- Joins the box that guides a vertical ram to a gantry's saddle plate beside it.
- Datum: ram axis; x points away from the saddle. The saddle lies below x = −445 to −135, y = −495 to 195.
- Ram, rails and rack pass through, reaching 90 mm from the axis. The base is fitted over the ram's foot, past a welded buffer post that reaches y = −99.
- Box walls stand on top: centrelines at y = ±116.5 and ±134.5, and x = −118.5. The box's fourth side, at x = 116.5, stands there too, but is screwed to the walls beside it and to the ram's guide blocks, not to the base.
- A buffer with a nut 34.6 mm over corners rises at (−84, −116.5) to strike the wall above.
- A 15 mm grease coupler comes up at (0, −98.5) and (98.5, 0).
- Four M8 block screws lie underneath, on 40 × 40 round (−175, 95), and must stay reachable.
- Two 8 mm dowels stand 12 mm proud of the saddle at (−270, ±170).
- A switch bracket hangs underneath on two M5 screws, at (35, −134.5) and (57, −134.5). On top, two clips hold an oil tube, each by an M4 screw, at (−340, −2.9) and (−200, −2.9).
- Loads: 2.1 kN at the ram; 11 kN up or down at the buffer.
- 100 a year, low mass.

I mill it from 20 mm 6061-T6 plate, 480 × 390 mm, counterbored from both faces.

- The 206 mm square opening clears the ram's rails by 13 mm, and the buffer post by 4 mm as the base is fitted. A 38 mm notch at its edge passes the buffer's nut, and two 20 mm holes break into the opening for the grease coupler.
- Seventeen M8 screws from below hold the box walls; their heads are sunk.
- Ten M10 hold the base to the saddle. When the buffer lifts with 11 kN, the base pivots about its far edge and the most loaded screw takes 4 to 5 kN.
- One dowel fits a round 8.04 mm hole. The other fits a slot 10 mm long, so it fixes the angle without fighting the first over their 340 mm spacing. The slot is 13 mm deep for 12 mm of pin.
- Four 14 mm holes let a key and the screws reach the block underneath.

The model, in build123d:

```python
"""Bracket base."""

import math
from build123d import *

PITCH = {4: 0.7, 5: 0.8, 6: 1, 8: 1.25, 10: 1.5, 12: 1.75, 16: 2}
TAP_DRILL = {4: 3.3, 5: 4.2, 6: 5, 8: 6.8, 10: 8.5, 12: 10.2, 16: 14}
CLEAR = {4: 4.5, 5: 5.5, 6: 6.6, 8: 9, 10: 11, 12: 13.5}
SINK = {4: 8, 5: 10, 6: 11, 8: 14, 10: 18}
BLIND = {4: 10, 5: 10, 6: 14, 8: 20}  # depth of a blind thread; its core hole goes at least three pitches further
EDGE = 1  # chamfer round the machined plates
BLOCK_H = 45
BLOCK_HOLES = [(x, y) for x in (-20, 20) for y in (-20, 20)]
NIPPLE_Z = 35
Z_PAD_T = 3.5
COUPLER_WAY = 20  # holes and notches for a grease gun's 15 mm coupler
TOOTH_PITCH = 20 / 3
RACK_LINE = 22
PINION_TEETH = 30
PINION_R = PINION_TEETH * TOOTH_PITCH / (2 * math.pi)
FOAM_TEETH = 18
FOAM_AWAY = 105
FOAM_R = FOAM_TEETH * TOOTH_PITCH / (2 * math.pi)
BAND_SCREW = 10
DOWEL_SLIP = 8.04
X_RAILS = (-115, 115)
PLATE_T = 20
X_BLOCKS = [(x, y) for x in X_RAILS for y in (-295, -95, 245)]
RAM_X = 290
RAM_Y = 150
RAM_W = 120
Z_SEAT = RAM_W / 2 + Z_PAD_T
GUIDE_T = 16
BOX_IN = Z_SEAT + BLOCK_H
BOX_OUT = BOX_IN + GUIDE_T
GUIDE_MID, CHEEK_MID, WALL_MID = BOX_IN + GUIDE_T / 2, BOX_OUT + PLATE_T / 2, BOX_IN + PLATE_T / 2
BASE_L, BASE_W, OPENING, OPENING_R, BUFFER_NOTCH = 480, 390, 206, 12, 38
BASE_LEFT = BOX_OUT - BASE_L
CHEEK_FEET = (-300, -245, -165, -10, 95)
GUIDE_FEET = (-40, 40)
WALL_FEET = (-70, 0, 70)
BOX_SCREWS = ([(x, s * CHEEK_MID) for s in (-1, 1) for x in CHEEK_FEET] + [(x, s * GUIDE_MID) for s in (-1, 1) for x in GUIDE_FEET]
              + [(-WALL_MID, y) for y in WALL_FEET])
BASE_SCREWS = [(x, y) for x in (-325, -215) for y in (-170, 170)] + [(x, y) for x in (-325, -215, -155) for y in (-45, 45)]
BASE_PINS = [(-270, -170), (-270, 170)]
DOWEL_SLOT, DOWEL_SLOT_DEEP = 10, 13  # the near dowel locates the base; the far one only turns it, in a slot from below
BLOCK_ACCESS = [(X_BLOCKS[-1][0] + x - RAM_X, X_BLOCKS[-1][1] + y - RAM_Y) for x, y in BLOCK_HOLES]  # to the X block under the base
NIPPLE_OUT = Z_SEAT + NIPPLE_Z
BASE_GREASE_WAYS = [(0, -NIPPLE_OUT), (NIPPLE_OUT, 0)]
Z_RACK_BACK = 34
Z_DRIVE = (Z_RACK_BACK - RACK_LINE - PINION_R, 157)
Z_FOAM = (Z_RACK_BACK - RACK_LINE - FOAM_R, Z_DRIVE[1] - FOAM_AWAY)
Z_SWITCH_X = 46
Z_SWITCH_HOLES = [(CHEEK_MID - BOX_IN, y) for y in (-11, 11)]
RISER_Y, CROSSING_Y = RAM_Y - Z_FOAM[0], RAM_Y - BASE_W / 2 - 6  # the Z oil tube's runs over base and saddle
SADDLE_CLIPS, BASE_CLIPS = [(-35, CROSSING_Y)], [(-50, RISER_Y), (90, RISER_Y)]
SADDLE_CLIP_SCREWS, BASE_CLIP_SCREWS = ([(x, y - BAND_SCREW) for x, y in clips] for clips in (SADDLE_CLIPS, BASE_CLIPS))
Z_BUFFER_X = -84
UP = (Align.CENTER, Align.CENTER, Align.MIN)
OVER = Rot(180, 0, 0)
BASE_THREADS = [Pos(Z_SWITCH_X + y, -CHEEK_MID) * OVER for _, y in Z_SWITCH_HOLES]


def at(points, z=0, about=(0, 0)):
    return [(about[0] + x, about[1] + y, z) for x, y in points]


def drilled(places, d, depth=None):
    with Locations(*places):
        Hole(d / 2, depth)


def tapped_blind(places, m):
    with Locations(*places):
        Hole(TAP_DRILL[m] / 2, BLIND[m] + 3 * PITCH[m])
        Hole(m / 2, BLIND[m])


def counterbored(places, m, depth=None):
    with Locations(*places):
        CounterBoreHole(CLEAR[m] / 2, SINK[m] / 2, depth or m + 1)


def rims(part):
    """The edges of a plate's two large faces."""
    faces = part.faces().sort_by(Axis.Z)
    return faces[0].edges() + faces[-1].edges()


with BuildPart() as base:
    with Locations((BASE_LEFT + BASE_L / 2, 0)):
        Box(BASE_L, BASE_W, PLATE_T, align=UP)
    chamfer(rims(base), EDGE)
    with BuildSketch():
        RectangleRounded(OPENING, OPENING, OPENING_R)
        with Locations((Z_BUFFER_X, -GUIDE_MID + BUFFER_NOTCH / 2)):  # the lower buffer reaches the guide plate here
            SlotCenterToCenter(BUFFER_NOTCH, BUFFER_NOTCH, rotation=90)
    extrude(amount=PLATE_T, mode=Mode.SUBTRACT)
    drilled(BASE_GREASE_WAYS, COUPLER_WAY)
    drilled(BLOCK_ACCESS, SINK[8])
    counterbored(at(BASE_SCREWS, PLATE_T), 10)
    counterbored([Pos(p) * OVER for p in BOX_SCREWS], 8)
    drilled(BASE_PINS[:1], DOWEL_SLIP)
    with BuildSketch():
        with Locations(BASE_PINS[1]):
            SlotOverall(DOWEL_SLOT, DOWEL_SLIP, rotation=90)
    extrude(amount=DOWEL_SLOT_DEEP, mode=Mode.SUBTRACT)
    tapped_blind(BASE_THREADS, 5)
    tapped_blind(at(BASE_CLIP_SCREWS, PLATE_T, (-RAM_X, -RAM_Y)), 4)

result = base.part
```
